- First link of a folding monitor arm, between shoulder and elbow.
- Datum: the upright shoulder axis, at the link's mid-height. The elbow axis is parallel to it, 170 mm away.
- Shoulder end: joined for good to an upright round steel boss, 30 mm in diameter and 30 mm high, centred on the axis.
- Elbow end: joined to a steel fork, 30 mm wide, whose flat back lies 19.5 mm short of the elbow axis.
- Underside, 84 mm out: a cable clip with two pegs for 8 mm holes, 5.5 mm either side of the centreline. The pegs need 8 mm of height inside.
- Load: 86 N, up to 404 mm from the shoulder; with the elbow bent square, 234 mm to one side.
- Room near the shoulder: 33 mm high, 35 mm wide.
- 80,000 a year, indoors.

With the arm straight, bending is 86 x 0.404 = 35 N m; with the elbow bent square there is 86 x 0.234 = 20 N m of twist. A closed section takes both, where an open channel would twist. Square S235 tube of 30 x 30 x 2 mm has a section modulus of about 1860 mm³, so bending gives only 19 MPa, and about 23 MPa where the clip's holes weaken the lower wall.

The 30 mm size matches the boss's height and the fork's width, so the welds run along full edges, and it stays inside the room at the shoulder. Stock tube needs only a saw, a hole cutter and a drill.

The shoulder end is coped to a 15 mm radius, to sit round the boss. The side walls meet it 7.5 mm from the axis. The other end is cut square at 150.5 mm, against the fork's back.

Two 8 mm holes go through the lower wall only. The hollow inside gives the pegs their height.

CAD program (CadQuery, mm):

```python
"""Inner link."""

import cadquery as cq

INNER_L = 170
INNER_CLIP_X = 84
TUBE, TUBE_WALL, TUBE_R = 30, 2, 3
COPE_X = 7.5
STRIP_T = 3
FORK_ROOT = 16.5
PEG_HOLE_D = 8
LINK_PEGS = -5.5, 5.5  # two pegs keep a link's clip from turning


def link_end(length):
    return length - FORK_ROOT - STRIP_T


def rounded_bar(size, radius):
    return (
        cq.Workplane("YZ", origin=(COPE_X, 0, 0))
        .rect(size, size)
        .extrude(link_end(length) - COPE_X)
        .edges("|X")
        .fillet(radius)
    )


length = INNER_L
clip_x = INNER_CLIP_X

tube = rounded_bar(TUBE, TUBE_R).cut(
    rounded_bar(TUBE - 2 * TUBE_WALL, TUBE_R - TUBE_WALL)
)
cope = cq.Workplane("XY").circle(TUBE / 2).extrude(TUBE, both=True)
peg_holes = (
    cq.Workplane("XY")
    .pushPoints([(clip_x, y) for y in LINK_PEGS])
    .circle(PEG_HOLE_D / 2)
    .extrude(-TUBE)
)

result = tube.cut(cope).cut(peg_holes)
```
